- Seals the lid of an outdoor mowing robot's hull against rain and dust, all the way round.
- It lies in a groove in the hull's deck, 9 mm wide and 2 mm deep. From the datum at the hull's middle, the groove's midline runs from x = -359 to 357 mm and y = -172 to 172 mm. Its ends are arcs of radius 977 mm (nose) and 457 mm (tail), with corners of 8 and 33 mm.
- The closed lid's flat underside stands 2 mm above the deck, on metal stops.
- Both faces are plastic mouldings; together they may change the gap by 1 mm either way.
- Ten screws outside the groove close the lid, which is opened for service.
- -10 to 40 °C, standing water on the deck.
- 50 a year.

The gasket has to fill a space 4 mm high that can really be anywhere from 3 to 5 mm. Closed-cell foam 6 mm thick is squeezed by a third at the nominal gap, and by 1 to 3 mm over the whole scatter, so it always touches both faces. A 4.5 mm sheet would lose contact where the gap opens to 5 mm.

It is one closed ring, 9 mm wide to fill the groove, so there is no joint to leak. The ring follows the groove's midline, with its curved ends and four corners, and the groove's walls keep it in place while the lid comes down. It is cut flat from sheet by laser, which needs no tool at 50 a year. Closed cells keep standing water from soaking through.

The model, in FreeCAD:

```python
"""Lid gasket."""

import math
import FreeCAD as App
import Part
from FreeCAD import Vector

HALF_W, NOSE_X, TAIL_X = 195, -382, 380
NOSE_R, TAIL_R, NOSE_CORNER, TAIL_CORNER = 1000, 480, 26, 56
THICK_FOAM_T = 6
GASKET_W = 9
GASKET_IN = 23


def corner(centre_x, end_r, y, r, side):
    """Start, middle and end of the round from the straight side at +y to the end arc."""
    centre = Vector(centre_x + side * math.sqrt((end_r - r) ** 2 - (y - r) ** 2), y - r, 0)
    up = Vector(0, 1, 0)
    out = (centre - Vector(centre_x, 0, 0)).normalize()
    middle = (up + out).normalize()
    return [centre + up * r, centre + middle * r, centre + out * r]


def shell_plan(inset=0, grow=0):
    """The shell's outline moved in by inset, then offset outwards by grow."""
    nose_corner = max(NOSE_CORNER - inset, 8) + grow
    tail_corner = TAIL_CORNER - inset + grow
    inset = inset - grow
    y = HALF_W - inset
    n1, n2, n3 = corner(NOSE_X + NOSE_R, NOSE_R - inset, y, nose_corner, -1)
    t1, t2, t3 = corner(TAIL_X - TAIL_R, TAIL_R - inset, y, tail_corner, 1)

    def low(p):
        return Vector(p.x, -p.y, 0)

    edges = [
        Part.LineSegment(low(n1), low(t1)),
        Part.Arc(low(t1), low(t2), low(t3)),
        Part.Arc(low(t3), Vector(TAIL_X - inset, 0, 0), t3),
        Part.Arc(t3, t2, t1),
        Part.LineSegment(t1, n1),
        Part.Arc(n1, n2, n3),
        Part.Arc(n3, Vector(NOSE_X + inset, 0, 0), low(n3)),
        Part.Arc(low(n3), low(n2), low(n1)),
    ]
    return Part.Face(Part.Wire([e.toShape() for e in edges]))


height = Vector(0, 0, THICK_FOAM_T)
outer = shell_plan(GASKET_IN, GASKET_W / 2).extrude(height)
inner = shell_plan(GASKET_IN, -GASKET_W / 2).extrude(height)
gasket = outer.cut(inner)

result = gasket
Part.show(result)
```
